A laser scanner hangs under a hood on a vehicle's nose, with its round window pointing down, and needs protection from kerbs and boots below. Taking the hood's back plane and the floor as datum, the window's axis is 66 mm forward; its lower end is 78 mm across and 116 mm up, and the beam leaves above that. The hood's two side legs end at 106 mm height; they are 30 mm deep from the back plane and 180 mm apart over their outsides. The guard must stay behind the hood's front at 136 mm and no lower than 100 mm. It should bear 500 N pushed up at its front edge, outdoors in rain and dirt. Two dozen a year.

There are only 6 mm between the legs' ends and the lowest permitted level, so the guard is a flat 6 mm plate of S235, laser-cut and welded under the legs.

Its back is a strip of 180 × 30 mm that matches the legs. From there it narrows to 132 mm and ends in a half round of 66 mm radius about the window's axis. The front edge lies at 132 mm, just behind the hood's front. The whole plate stays 10 mm below the window, out of the beam.

An 84 mm hole under the window lets rain and dirt fall through instead of gathering there. It leaves a ring 24 mm wide. With 500 N at the front, the two sides of the ring bend most 79 mm behind it: 500 × 79 / 313 mm³ = 126 MPa, just over half the yield. The strip's two ends, between the ring and the legs, are loaded harder. Each takes 250 N, 117 mm in front of its middle, as a twist: 250 × 117 / (0.291 × 30 × 6²) = 93 MPa of shear. With 250 × 20 / 180 mm³ = 28 MPa of bending, that equals a pull of 164 MPa, 70% of the yield, so the guard holds.

CAD program (CadQuery, mm):

```python
"""Scanner guard. y = 0 is the hood's back plane and -y points forward; z = 0 is the plate's underside, 100 mm over the floor."""

import cadquery as cq

HOOD_W = 180
HOOD_LEG = 30
GUARD_R = 66
GUARD_HOLE = 84
GUARD_T = 6
SCANNER_OUT = 66

guard = (
    cq.Workplane("XY")
    .moveTo(-HOOD_W / 2, 0)
    .lineTo(-HOOD_W / 2, -HOOD_LEG)
    .lineTo(-GUARD_R, -HOOD_LEG)
    .lineTo(-GUARD_R, -SCANNER_OUT)
    .threePointArc((0, -SCANNER_OUT - GUARD_R), (GUARD_R, -SCANNER_OUT))
    .lineTo(GUARD_R, -HOOD_LEG)
    .lineTo(HOOD_W / 2, -HOOD_LEG)
    .lineTo(HOOD_W / 2, 0)
    .close()
    .moveTo(0, -SCANNER_OUT)
    .circle(GUARD_HOLE / 2)
    .extrude(GUARD_T)
)

result = guard
```
